- One of two side members of a robot gripper that lifts battery trays. Datum: the middle of its length.
- Four cross members meet it at right angles, at ±275 and ±650 mm. Plates above and below join them, with vertical M8 screws 25 mm to each side of each crossing.
- Only the inner two cross members are fixed to the robot. The outer two hang from the side members, and each carries two more clamps.
- Two clamp brackets sit on its outer side, with horizontal M8 screws at ±425 and ±550 mm.
- Each clamp can pull the tray up with about 1.5 kN at ±487.5 mm.
- Dealers will move the clamps to suit other trays, and may want to mount things at an angle.
- The tray's rim is 1510 mm long, and the beam should not stick out past it.
- Light, and clean to handle indoors; 300 a year.

Clamps that move need a mounting face everywhere, so I choose an octagonal tube with a row of holes in every flat. A square tube offers no seat at 45°, and a round one none at all.

All the given screw places are multiples of 25 mm, so that is the pitch: 55 holes of 9 mm in each flat, clear for M8. The beam is 1380 mm long, 15 mm past the last screws at ±675.

It measures 70 mm across flats with a 46 mm bore. Past the inner cross members it overhangs. Its own clamp loads each end with 1.5 kN at a lever of 212.5 mm, and the outer cross member, whose two clamps are shared by both beams, with another 1.5 kN at 375 mm: together 881 N m. Less the holes, the section modulus is about 21,000 mm³, so the stress is 42 MPa, about a quarter of the yield strength of 6063-T6. The 12 mm wall mainly bears the screws.

It is sawn from a 6063 extrusion, drilled flat by flat in a jig, and anodised. The holes' edges are broken by 0.3 mm.

The model, in build123d:

```python
"""Long beam."""

from collections import namedtuple
from math import acos, ceil, copysign, radians, sin, sqrt, tan
from build123d import *

Cut = namedtuple("Cut", "kind name plane points d depth rough", defaults=[0])  # a machined feature; rough: the opening that is there before


def behind(plane, by=0):
    """The plane that looks the other way, so far behind this one."""
    return Plane(plane.origin - plane.z_dir * by, plane.x_dir, -plane.z_dir)


LEAD_IN = 0.8
EDGE_BREAK = 0.3  # on cut edges that a hand meets
FACE_CORNER = 10  # left by the mill on a pad
PITCH = {3: 0.5, 4: 0.7, 5: 0.8, 6: 1, 8: 1.25, 10: 1.5, 12: 1.75, 14: 1.5, 16: 2, 20: 2.5, 56: 4, 63: 1.5}  # M14, M56 and M63 are fine threads
TAP_DRILL = {3: 2.5, 4: 3.3, 5: 4.2, 6: 5, 8: 6.8, 10: 8.5, 12: 10.2, 14: 12.5, 16: 14, 20: 17.5, 56: 52, 63: 61.5}
GLAND_WIDTH = 4
BEAM, BEAM_BORE, BEAM_PITCH, BEAM_HOLE = 70, 46, 25, 9
LONG_BEAM = 1380


def rounded(corners):
    """Corners (x, y) or (x, y, radius) as (entry, middle, exit, radius); a clockwise arc has a negative radius."""
    out = []
    for before, corner, after in zip([corners[-1], *corners], corners, [*corners[1:], corners[0]]):
        here, r = Vector(*corner[:2]), corner[2] if len(corner) > 2 else 0
        a, b = (Vector(*before[:2]) - here).normalized(), (Vector(*after[:2]) - here).normalized()
        half = acos(max(-1, a.dot(b))) / 2
        middle = here + (a + b).normalized() * (r / sin(half) - r) if r else here
        out.append((here + a * (r / tan(half)), middle, here + b * (r / tan(half)), copysign(r, -a.cross(b).Z)))
    return out


def outline(corners, plane=Plane.XY):
    path, edges = rounded(corners), []
    for (start, middle, end, r), following in zip(path, [*path[1:], path[0]]):
        edges += [Edge.make_three_point_arc(start, middle, end)] if r else []
        edges += [Edge.make_line(end, following[0])] if (following[0] - end).length > 1e-6 else []
    return plane * Face(Wire(edges))


def oblong(width, height, r=0, x=0, y=0):
    return [(x + a * width / 2, y + b * height / 2, r) for a, b in ((-1, -1), (1, -1), (1, 1), (-1, 1))]


def octagon(across, corner):
    a, b = across / 2, across / 2 - corner
    return [(a, -b), (a, b), (b, a), (-b, a), (-a, b), (-a, -b), (-b, -a), (b, -a)]


def prism(corners, plane, height):
    return Solid.extrude(outline(corners, plane), plane.z_dir * height)


def turned(profile, plane=Plane.XY):
    """Corners (radius, height) revolved about the plane's normal."""
    return Solid.revolve(outline(profile, Plane(plane.origin, plane.x_dir, -plane.y_dir)), 360, Axis(plane.origin, plane.z_dir))


def barrel(d, low, high, plane=Plane.XY):
    return Solid.make_cylinder(d / 2, high - low, plane.offset(low))


def mouths(cut, through=0):
    """The broken edges of these holes, or of their far ends so deep under them."""
    far = {"plane": behind(cut.plane, through), "points": [(x, -y) for x, y in cut.points]} if through else {}
    return cut._replace(kind="mouth", name=f"{cut.name}, break the edge", depth=EDGE_BREAK, **far)


def pilot_hole(cut):
    """Diameter and depth of the drill that goes before a tap or reamer."""
    return (TAP_DRILL[cut.d], cut.depth + ceil(2 * PITCH[cut.d])) if cut.kind == "tap" else (cut.d - 0.2, cut.depth + 0.5)


def machine(cuts):
    """Takes the machined features off the piece that is being built."""
    def shape(cut):
        if isinstance(cut.d, tuple):
            return prism(oblong(*(*cut.d, FACE_CORNER)[:3]), Plane.XY, cut.depth) if cut.kind == "face" else prism(oblong(*cut.d), Plane.XY, -cut.depth)
        r, deep = cut.d / 2, cut.depth
        if cut.kind in ("face", "spot"):
            return barrel(cut.d, 0, deep)
        if cut.kind in ("bore", "fit", "groove"):
            return barrel(cut.d, -deep, 0)
        if cut.kind in ("back", "step"):
            return turned([(r, 0), (cut.rough / 2, 0), (cut.rough / 2, -deep), (r, -deep)])
        if cut.kind == "ring":
            return turned(oblong(GLAND_WIDTH, deep, x=r, y=-deep / 2))
        if cut.kind == "seat":
            return turned([(0, 0), (r + LEAD_IN, 0), (r, -LEAD_IN), (r, -deep), (0, -deep)])
        if cut.kind == "mouth":
            return turned([(0, 0), (r + deep, 0), (0, -r - deep)])
        if cut.kind == "spigot":
            return turned([(r - LEAD_IN, 0), (cut.rough / 2, 0), (cut.rough / 2, -deep), (r, -deep), (r, -LEAD_IN)])
        d, end = (cut.d, deep) if cut.kind == "drill" else pilot_hole(cut)
        step = [] if cut.kind == "drill" else [(d / 2, -deep), (d / 2, -end)]
        return turned([(0, 0), (r, 0), (r, -deep), *step, (0, -end - (d <= 25) * d / 2 * tan(radians(20)))])

    for kinds in (("face",), ("bore", "spigot", "step", "back"), ("seat", "fit", "spot"), ("groove", "ring", "ream", "tap"), ("drill",), ("mouth",)):
        tools = [solid.moved(cut.plane.location * Pos(*p)) for cut in cuts if cut.kind in kinds for solid in [shape(cut)] for p in cut.points]
        if tools:
            add(tools, mode=Mode.SUBTRACT)


BEAM_SECTION = octagon(BEAM, BEAM / (2 + sqrt(2)))


def beam_cuts(length):
    """A row of holes through each flat."""
    count = int((length / 2 - 10) // BEAM_PITCH)
    return [Cut("drill", "grid holes", Plane(Rot(45 * k, 0, 0) * Pos(0, 0, BEAM / 2)), [(BEAM_PITCH * i, 0) for i in range(-count, count + 1)], BEAM_HOLE, (BEAM - BEAM_BORE) / 2 + 3) for k in range(8)]


length = LONG_BEAM

with BuildPart() as piece:
    with BuildSketch(Plane.YZ):
        add(outline(BEAM_SECTION))
        Circle(BEAM_BORE / 2, mode=Mode.SUBTRACT)
    extrude(amount=length / 2, both=True)
    machine([*beam_cuts(length), *map(mouths, beam_cuts(length))])

result = piece.part
```
